This part passes a driver's push into a contact crank. The driver is a 10 mm steel plate with a slot 12.70 mm wide. It pushes sideways, either way, with up to 280 N and slides as the crank swings. Lost motion must stay under 0.1 mm.

The crank holds the part in a bronze boss, 25.4 mm across and 20.5 high, with a 12.7 H6 through hole and a 0.5 mm chamfer at its lower mouth. From the boss's lower face, the plate lies 7.5 to 17.5 mm down, and there is free room to 30 mm down. Above the boss 10 mm is free. The boss may be drilled across its diameter between 5 and 11 mm above the lower face.

It works in oil at -25 to 105 °C and must not creep or turn, yet must press out for renewal. Quantity: 120 a year.

Lost motion and grip call for two close diameters, so the pin is turned and plunge ground. The working end is 12.66 h7, with 0.040 to 0.058 mm of play in the slot. The seat is 12.725 h5, which is 0.006 to 0.025 mm tight in the boss.

In hot oil the bronze grows away from the steel and takes up nearly all of the smallest interference. A 4 mm cross hole, 8.5 mm above the boss's lower face, therefore takes a locking pin. It is drilled through boss and pin together, so the steel is 42CrMo4 at about 30 HRC, which still drills. Contact pressure in the slot is about 400 MPa, which it bears under oil.

The pin is 49 mm long and projects 25 mm, past the plate. Pushed at the plate's far edge, it bends with about 25 MPa. The smaller diameter runs 0.5 mm into the boss, so the seat starts behind the mouth chamfer.

The part in CadQuery (millimetres):

```python
"""Drive pin, tip down. The origin is the middle of the tip's face, 25 mm below the boss's lower face.

BOSS_FOOT and CROSS_Z are heights in the crank, whose zero lies 9.5 mm above the boss's lower face.
"""

import cadquery as cq

BOSS_FOOT = -9.5
MOUTH = 0.5  # chamfer of the fitted holes
PIN_HOLE_D = SLOT_W = 12.7  # the boss's hole, and the 1/2 in slot of the tap changer's driver
PIN_D = PIN_HOLE_D + 0.025  # seat, h5 in an H6 hole: 0.006 to 0.025 tight
PIN_RUN_D = SLOT_W - 0.04  # working end, h7: 0.040 to 0.058 of play in the slot
PIN_L, PIN_OUT = 49, 25
PIN_RUN_L = PIN_OUT + MOUTH  # the seat begins inside the boss
PIN_TIP_CHAMFER, PIN_TOP_CHAMFER = 1.2, 0.5
CROSS_D, CROSS_Z = 4, -1
PIN_TIP = BOSS_FOOT - PIN_OUT
PIN_CROSS_Z = CROSS_Z - PIN_TIP

pin = (
    cq.Workplane("XY")
    .circle(PIN_RUN_D / 2)
    .extrude(PIN_RUN_L)
    .faces(">Z")
    .workplane()
    .circle(PIN_D / 2)
    .extrude(PIN_L - PIN_RUN_L)
)
pin = pin.faces("<Z").edges().chamfer(PIN_TIP_CHAMFER)
pin = pin.faces(">Z").edges().chamfer(PIN_TOP_CHAMFER)

# Cross hole, drilled in one pass with the boss
cross_hole = (
    cq.Workplane("XZ", origin=(0, 0, PIN_CROSS_Z))
    .circle(CROSS_D / 2)
    .extrude(PIN_D, both=True)
)

result = pin.cut(cross_hole)
```
